To find the same start position every time, a slide's controller needs one clear signal edge per turn of its lead screw. Design the piece on the screw that gives it.

1. Seat: a 5 mm journal with a flat 2 mm from its axis. The piece is clamped between a 7.5 mm spacer and an 8.5 mm locknut.
2. Sensor: a light barrier under the screw, its 2 mm slot centred on the piece. The slot's mouth is 5 mm below the axis and its floor 7.8 mm below.
3. The angle to the screw must be the same at every assembly.
4. It goes on from the motor end, through a 15 mm bore.
5. Up to 600 rpm, in dry air.
6. Six in each machine, 60 machines a year.

One edge per turn means a vane that blocks the light for half a turn and leaves it open for the other half. The piece is a flat disc, laser cut from 0.5 mm stainless 304, which leaves 0.75 mm on each side in the slot.

The vane half has a 7.2 mm radius. It dips 2.2 mm into the slot, stays 0.6 mm off the floor, and still passes the 15 mm bore. The other half has a radius of only 4.25 mm, the same as the locknut, and stays 0.75 mm above the slot's mouth.

The 5.2 mm bore has a flat 2.1 mm from the axis. It slides over the journal with 0.1 mm of play all round and fits only one way round. The vane's edges lie parallel to that flat. The play still lets the disc turn by up to 8.5° either way (arccos 2/2.5 − arccos 2.2/2.5), and the locknut only clamps it where it stands. So at every assembly the disc is turned clockwise, seen from the motor end, until it stops on the flat, and is held there while the locknut is tightened. Home then keeps its place on the screw.

The part in build123d (millimetres):

```python
"""Home disc."""

from build123d import *

JOURNAL_D = 5
LOCKNUT_D = 8.5
DISC_D = 14.4
DISC_T = 0.5
DISC_FLAT = 2

with BuildPart() as part:
    with BuildSketch():
        Circle(LOCKNUT_D / 2)
        Circle(DISC_D / 2, arc_size=180, align=(Align.CENTER, Align.MIN))  # turned up, the vane passes over its sensor; its edge is home
        Circle(JOURNAL_D / 2 + 0.1, mode=Mode.SUBTRACT)
        with Locations((0, DISC_FLAT + 0.1)):
            Rectangle(JOURNAL_D, 1, align=(Align.CENTER, Align.MIN))  # keys it to the screw's flat
    extrude(amount=DISC_T)

result = part.part
```
